A 50:1 strain wave reducer needs its fixed, internally toothed ring. Heights are from its seat on the bearing's inner ring, positive toward the motor.

- Flexible gear: 100 teeth of module 0.4, 41.7 mm over the tips, full height from 0 to 6.3 mm. It slides in round, then a cam lifts it 0.42 mm at two opposite lobes. Its end mustn't touch the motor housing.
- Inner ring: a 45 mm bore, 3 mm deep, for centring. On a 54 mm circle with 20 equal places it has M2.5 threads at the four quarters and M3 threads at the rest.
- Motor housing: 60 H7 bore and a flat face. Its sixteen M3 bolts pass through this ring. Nothing may stand above the face.
- The joint to the inner ring must hold grease.
- Torque: 21 N m rated, 44 N m in starts and stops, 91 N m for a moment.
- Yearly need: 10,000.

Fifty to one with 100 teeth on the flexible gear calls for two more here: 102. The ring is ductile iron, sand cast, turned and drilled, ground true to its bore and then broached. Broaching asks for teeth that run straight through, and leaves the gap's shape free: straight flanks, a round root, and a mouth flared to 0.65 mm to let the tips in under load.

The tips stand on 41.75 mm, so the round gear slides in with 0.025 mm a side. The body is 6.5 mm thick, which keeps the gear's end 0.2 mm inside the face. A 44.98 mm pilot, 1.5 mm long, centres it.

Four M2.5 screws hold the ring until the housing is bolted on. Their heads sink into 4.8 mm counterbores, 2.7 mm deep, which leave 0.6 mm to the 60 mm rim; an M3 head would leave almost nothing. An O-ring groove 0.75 mm deep squeezes a 1 mm cord by a quarter.

The part in FreeCAD (millimetres):

```python
"""Circular spline. The rigid ring gear, piloted in the inner ring; its seat there is at z = 20, and +z is toward the motor."""

import FreeCAD as App
import Part
from FreeCAD import Vector
from math import cos, degrees, radians, sin, tan

EDGE = 0.3
HOLE_EDGE = 0.15
BOLT_HOLE_D = 3.5
QUARTERS = (0, 90, 180, 270)
RING_TEETH = 102
MODULE = 0.4
RING_TIP_D = 41.75  # clear of the round flexspline, which slides in before the wave generator
RING_ROOT_D = 42.86
GAP_ANGLE = 19.5
GAP_KNEE = (41.9, 0.55)  # diameter and width where the flare begins
GAP_FOOT_D = 42.7  # where the root begins
GAP_MOUTH = 0.65  # lets the tips in clear at the momentary torque
INNER_END = 20
GROOVE_W = 1.3
GROOVE_DEPTH = 0.75
SPLINE_ORING_D = 46
SPIGOT_D = 60
SPLINE_END = 26.5
PILOT_D = 45
PILOT_PLAY = 0.02
PILOT_FROM = 18.5
SPLINE_PCD = 54
SPLINE_PLACES = 20
SPLINE_SCREW_ANGLES = QUARTERS
SPLINE_HOLE_ANGLES = [a for a in range(0, 360, 360 // SPLINE_PLACES) if a not in SPLINE_SCREW_ANGLES]
SINK_HOLE_D = 2.9
SINK_D = 4.8
SINK_DEPTH = 2.7

UP, DOWN = Vector(0, 0, 1), Vector(0, 0, -1)


def polar(r, angle):
    return r * cos(radians(angle)), r * sin(radians(angle))


def on_circle(d, angles, z):
    """Places on a bolt circle, on a face at z."""
    return [Vector(*polar(d / 2, a), z) for a in angles]


def tangent_arc(start, end, tangent):
    """An arc from start to end that leaves start along tangent."""
    chord = end - start
    along = Vector(tangent).normalize()
    across = Vector(chord).normalize()
    middle = start + (along + across) * (chord.Length / (2 * (1 + along.dot(across))))
    return Part.Arc(start, middle, end)


def ring_gap():
    """The outline of one gap of the circular spline, centred on +X, closed inside the tip circle."""
    knee_r, knee_half = GAP_KNEE[0] / 2, GAP_KNEE[1] / 2
    foot_half = knee_half - (GAP_FOOT_D / 2 - knee_r) * tan(radians(GAP_ANGLE))
    spots = [(RING_TIP_D / 2, GAP_MOUTH / 2), (knee_r, knee_half), (GAP_FOOT_D / 2, foot_half)]
    left, right = [[Vector(*polar(r, side * degrees(half / r)), 0) for r, half in spots] for side in (1, -1)]
    inside = Vector(RING_TIP_D / 2 - MODULE, 0, 0)
    root = Part.Arc(left[2], Vector(RING_ROOT_D / 2, 0, 0), right[2])
    left_side, right_side = [
        [Part.LineSegment(foot, knee), tangent_arc(knee, mouth, knee - foot), Part.LineSegment(mouth, inside)]
        for mouth, knee, foot in (left, right)
    ]
    return Part.Wire([c.toShape() for c in [root] + right_side + left_side[::-1]])


out, pilot, tip = SPIGOT_D / 2, (PILOT_D - PILOT_PLAY) / 2, RING_TIP_D / 2
section = [
    (tip + EDGE, PILOT_FROM),
    (pilot - EDGE, PILOT_FROM),
    (pilot, PILOT_FROM + EDGE),
    (pilot, INNER_END),
    (out - EDGE, INNER_END),
    (out, INNER_END + EDGE),
    (out, SPLINE_END - EDGE),
    (out - EDGE, SPLINE_END),
    (tip + EDGE, SPLINE_END),
    (tip, SPLINE_END - EDGE),
    (tip, PILOT_FROM + EDGE),
]
profile = Part.makePolygon([Vector(r, 0, z) for r, z in section + section[:1]])
spline = Part.Face(profile).revolve(Vector(0, 0, 0), UP, 360)

seat = Vector(0, 0, INNER_END)
groove = Part.makeCylinder(SPLINE_ORING_D / 2 + GROOVE_W, GROOVE_DEPTH, seat)
groove = groove.cut(Part.makeCylinder(SPLINE_ORING_D / 2, GROOVE_DEPTH, seat))
spline = spline.cut(groove)

through = SPLINE_END - PILOT_FROM
for place in on_circle(SPLINE_PCD, SPLINE_HOLE_ANGLES, SPLINE_END):
    spline = spline.cut(Part.makeCylinder(BOLT_HOLE_D / 2, through, place, DOWN))
    spline = spline.cut(Part.makeCone(BOLT_HOLE_D / 2 + HOLE_EDGE, BOLT_HOLE_D / 2, HOLE_EDGE, place, DOWN))
for place in on_circle(SPLINE_PCD, SPLINE_SCREW_ANGLES, SPLINE_END):
    spline = spline.cut(Part.makeCylinder(SINK_HOLE_D / 2, through, place, DOWN))
    spline = spline.cut(Part.makeCylinder(SINK_D / 2, SINK_DEPTH, place, DOWN))

gap = Part.Face(ring_gap()).extrude(Vector(0, 0, through))
gap.translate(Vector(0, 0, PILOT_FROM))
spline = spline.cut([gap.rotated(Vector(0, 0, 0), UP, i * 360 / RING_TEETH) for i in range(RING_TEETH)])

result = spline
Part.show(result)
```
